Under the drone's hub hangs a tray with a 2.1 kg battery on it. Ten posts hold the tray up, and six of them are this part, so we need 900 a year.

Each stands between the tray's top face and the underside of the hub's lower plate, 94 mm above it. Both plates are 1.5 mm thick with 3.4 mm holes, and M3x6 button screws come through them from outside. The tightest place is at the front, where the post's axis is only 3.5 mm from the face of the cage's front panel.

A hard landing at 80 g makes the battery weigh 1.65 kN, about 165 N of pull a post if shared evenly. The tray flexes too, and bends the ends.

A plain round standoff does this: 5 mm bar of 6061-T6, sawn, faced to 94 mm and tapped M3 at both ends. Its length sets the cage's height, so facing is the step that matters.

At 5 mm the front pair clears the panel by 1 mm. The diameter also leaves a 1 mm wall round the thread, which is the weakest section: 12.6 mm², or 13 MPa under 165 N. Bending from the flexing tray adds far more than that, and in the hardest landing the ends may yield a little. I accept that in a cheap part that comes out with two screws once the hub is open.

The thread is 8.5 mm deep in a 10.5 mm hole. The screws enter 4.5 mm, so they never bottom before they clamp. The ends have 0.3 mm chamfers.

The part in FreeCAD (millimetres):

```python
"""Cage pillar."""

import FreeCAD as App
import Part
from FreeCAD import Vector

SHEET = 1.5
ARM_Z = 360
BUSH_EDGE = 0.3
LOWER_Z = ARM_Z - SHEET
TRAY_TOP = 264.5
CAGE_H = LOWER_Z - TRAY_TOP
PILLAR_D, END_THREAD = 5, (8.5, 10.5)  # depth of an M3 thread and of its hole
length = CAGE_H

bar = Part.makeCylinder(PILLAR_D / 2, length)
bar = bar.makeChamfer(BUSH_EDGE, [e for e in bar.Edges if isinstance(e.Curve, Part.Circle)])
for z, inward in ((length, Vector(0, 0, -1)), (0, Vector(0, 0, 1))):
    bar = bar.cut(Part.makeCylinder(1.5, END_THREAD[0], Vector(0, 0, z), inward))
    bar = bar.cut(Part.makeCylinder(1.25, END_THREAD[1], Vector(0, 0, z), inward))

result = bar
Part.show(result)
```
